An energy chain feeds cables to a nest that runs up a 25° slope. Its lower run needs a bed beside a rail beam.

Datum: the beam's inner face, at the middle one of three M5 threads that lie 210 mm apart along the slope; y is uphill, z square to the slope. The chain is 40 wide and 24 high, with its middle 40 mm off the beam. Its fixed end stands on the plane z -133.3 and takes two M5 screws, 16 mm apart, at y -240. With the nest at the top, the lower run reaches y 230. The chain must not fall off sideways when it rolls out.

Chain and cables weigh under 1 kg. The place is dark and should stay free of reflections. 12 a year, please.

The screws sit far above the bed, so one bent sheet serves as hanger, floor and outer guide: a J of 2 mm DC01, laser cut and bent.

The tall leg lies against the beam and rises 15 mm past the screw line, which leaves metal round the 5.5 mm holes. Its floor lies at z -133.3. Inside it is 64 mm wide: the chain has 6 mm to the outer lip and 18 mm to the leg. The lip is 30 mm high over all, 28 mm above the floor, so it reaches past the 24 mm links and keeps them in as they lay themselves down.

The bed is 520 mm long, from y -260 to 260. That covers the anchor screws at -240 and the last link at 230. Two 5.5 mm holes take the anchor, which also keeps the lower run from sliding downhill. Matt black powder coat kills reflections.

CAD program (CadQuery, mm):

```python
"""Chain trough."""

import math
import cadquery as cq

CLEAR = {3: 3.4, 4: 4.5, 5: 5.5, 6: 6.6, 8: 9, 10: 11}
NEST_THICK = 10
CARRIAGE_THICK = 12
WEB_HIGH = 15
RUNNER_THICK = 12
W_CARRIAGE = -NEST_THICK - CARRIAGE_THICK
W_RUNNER = W_CARRIAGE - WEB_HIGH
W_BLOCKS = W_RUNNER - RUNNER_THICK
RAIL_X = 400
GUIDE_HIGH = 30
BEAM_WIDE = 50
W_BEAM = W_BLOCKS - GUIDE_HIGH
W_AXIS = W_BEAM - 20
X_INNER = RAIL_X - BEAM_WIDE / 2
CHAIN_X = -335
CHAIN_U = 830
CHAIN_PITCH = 40
CHAIN_TURN = 30
CHAIN_FOOT = 14
CHAIN_HOLES = (8, 30)
TOW_FOOT = 20
W_CHAIN = W_BLOCKS - TOW_FOOT
W_CHAIN_LOW = W_CHAIN - sum(CHAIN_PITCH * math.sin(math.radians(a)) for a in range(CHAIN_TURN, 180, CHAIN_TURN))
TROUGH_SHEET, TROUGH_U, TROUGH_LONG, TROUGH_WIDE, TROUGH_LIP, TROUGH_SCREWS = 2, 780, 520, 68, 30, (-210, 0, 210)


def both(half):
    return (-half, half)


TROUGH_FLOOR = round(W_CHAIN_LOW - CHAIN_FOOT - W_AXIS, 2)

low = TROUGH_FLOOR - TROUGH_SHEET
piece = (
    cq.Workplane("XZ")
    .polyline([
        (TROUGH_WIDE, low + TROUGH_LIP),
        (TROUGH_WIDE, low),
        (0, low),
        (0, 15),
        (TROUGH_SHEET, 15),
        (TROUGH_SHEET, TROUGH_FLOOR),
        (TROUGH_WIDE - TROUGH_SHEET, TROUGH_FLOOR),
        (TROUGH_WIDE - TROUGH_SHEET, low + TROUGH_LIP),
    ])
    .close()
    .extrude(TROUGH_LONG / 2, both=True)
)
# the bends: the inside radius is the sheet's thickness
piece = piece.edges("|Y").filter(lambda e: abs(e.Center().z - TROUGH_FLOOR) < 0.01).fillet(TROUGH_SHEET)
piece = piece.edges("|Y").filter(lambda e: abs(e.Center().z - low) < 0.01).fillet(2 * TROUGH_SHEET)

wall_holes = (
    cq.Workplane("YZ")
    .pushPoints([(u, 0) for u in TROUGH_SCREWS])
    .circle(CLEAR[5] / 2)
    .extrude(TROUGH_SHEET)
)
floor_holes = (
    cq.Workplane("XY", origin=(0, 0, low))
    .pushPoints([
        (CHAIN_X + X_INNER + x, CHAIN_U - CHAIN_HOLES[1] - TROUGH_U - TROUGH_LONG / 2)
        for x in both(CHAIN_HOLES[0])
    ])
    .circle(CLEAR[5] / 2)
    .extrude(TROUGH_SHEET)
)

result = piece.cut(wall_holes).cut(floor_holes)
```
